We need 1,600 axles a year for the track wheels of a small crawler, sixteen in each machine. Every axle turns in two 6204 bearings (20 × 47 × 14 mm) and carries a wheel at each end. Measured from its middle, both ways: the bearings fill 36 to 50 mm; the wheel's hub, bored 20 mm, bears on the bearing's inner ring and runs from 50 to 78 mm. An M12 × 30 bolt with a 6 mm washer holds each wheel from outside. The load acts at the middle of the tread, 73 mm out. It is about 0.5 kN a wheel in plain rolling and 3.6 kN when the machine turns on the spot. If a track jams it can reach 8.2 kN. Mud and water get at the wheels, though the bearings are sealed.

The load hangs 30 mm outside the bearing's middle. A jam bends the axle there with 8.2 kN × 30 mm = 246 N m. A 20 mm shaft has a modulus of 785 mm³, so that is 313 MPa. Mild steel would yield. Cold-drawn C45 bar holds about 430 MPa. Spot turns give 138 MPa while it rotates; with the sharp shoulder, that still has to be tested for fatigue.

I turn it from 26 mm bright bar. The middle keeps the bar's own skin, and its ends at 36 mm are the shoulders for the bearings. The seats are 20.01 mm, a light press fit. Outside them the axle drops to 19.96 mm, so the wheel slides on by hand.

It ends at 77 mm, 1 mm inside the wheel's hub. The washer therefore clamps hub, inner ring and shoulder together, and friction drives the axle round. The M12 threads are 26 mm deep, enough for the whole bolt. A black finish slows rust.

The model, in CadQuery:

```python
"""Axle. ."""

import cadquery as cq

SIZE, PITCH, TAP_DRILL = 12, 1.75, 10.2  # ISO metric coarse

HUB_L = 100
WHEEL_BEARING = (20, 47, 14)
WHEEL_HUB_L = 28
HUB_SEAT = HUB_L / 2 - WHEEL_BEARING[2]
AXLE_END, AXLE_THREAD = HUB_L / 2 + WHEEL_HUB_L - 1, 26
AXLE_SEAT = WHEEL_BEARING[0] + 0.01  # k5
AXLE_HALF = [
    (26, HUB_SEAT),
    (AXLE_SEAT, HUB_SEAT),
    (AXLE_SEAT, HUB_L / 2 - 1),
    (WHEEL_BEARING[0] - 0.04, HUB_L / 2),
    (WHEEL_BEARING[0] - 0.04, AXLE_END - 1),
    (18.5, AXLE_END),
    (0, AXLE_END),
]
AXLE = [(d, -z) for d, z in reversed(AXLE_HALF)] + AXLE_HALF


def turned(profile):
    """Revolves a profile of (diameter, place along the axis) about z."""
    return (
        cq.Workplane("XZ")
        .polyline([(d / 2, z) for d, z in profile])
        .close()
        .revolve(360, (0, 0), (0, 1))
    )


# Blind thread, drilled three pitches deeper
end = AXLE_END - AXLE_THREAD
floor = end - 3 * PITCH
tapped = turned([
    (0, AXLE_END),
    (SIZE, AXLE_END),
    (SIZE, end),
    (TAP_DRILL, end),
    (TAP_DRILL, floor),
    (0, floor - 0.18 * TAP_DRILL),
])

axle = turned(AXLE).cut(tapped).cut(tapped.mirror("XY"))

result = axle
```
